Upright post in the handle frame of a hand-guided manipulator. It carries the control buttons beside each grip.

From the axis of the horizontal 22 mm tube above it, measured downward:
- welded to that tube at 0;
- welded to a brace plate, 8 mm thick, centred at 323;
- closed at 600 by a foot plate, held with one M6 screw from below.

Button saddles are made for a 22 mm bar and are tied on anywhere along it. A hand may push the lower end sideways with 150 N. Indoor use; painted after welding. Each machine has two, so 120 are needed a year.

The saddles settle the outside at 22 mm. I use tube with a 2 mm wall in S235, sawn to length, since the post is straight and only lightly loaded.

The worst case is the push at the foot, which bends the post where it leaves the brace: 150 N x 273 mm = 41 Nm. The tube's modulus is 577 mm³, so the stress is about 71 MPa.

The top is coped to a 22 mm round so that it sits against the tube above and can be welded all round without filling a gap. The blank starts 4 mm from that tube's axis, which leaves the cope's two horns blunt. The lower end is cut square, and its 18 mm bore takes a weld-in M6 nut for the foot's screw.

The model, in FreeCAD:

```python
"""Handle post, drawn lying down: x runs down the post from the axis of the tube above it."""

import FreeCAD as App
import Part
from FreeCAD import Vector

HANDLE_D = 22
HANDLE_WALL = 2
HANDLE_L = 600
HANDLE_TIP = 4


def through(shape, points, d):
    """Holes along z, right through."""
    box = shape.BoundBox
    for x, y in points:
        hole = Part.makeCylinder(d / 2, box.ZLength + 2, Vector(x, y, box.ZMin - 1))
        # seam on the -x side, clear of the post
        hole.rotate(Vector(x, y, 0), Vector(0, 0, 1), 180)
        shape = shape.cut(hole)
    return shape


def tube(d, wall, start, length):
    base = Vector(start, 0, 0)
    axis = Vector(1, 0, 0)
    outer = Part.makeCylinder(d / 2, length, base, axis)
    inner = Part.makeCylinder(d / 2 - wall, length, base, axis)
    return outer.cut(inner)


length = HANDLE_L

p = tube(HANDLE_D, HANDLE_WALL, HANDLE_TIP, length - HANDLE_TIP)
p = through(p, [(0, 0)], HANDLE_D)

result = p.removeSplitter()
Part.show(result)
```
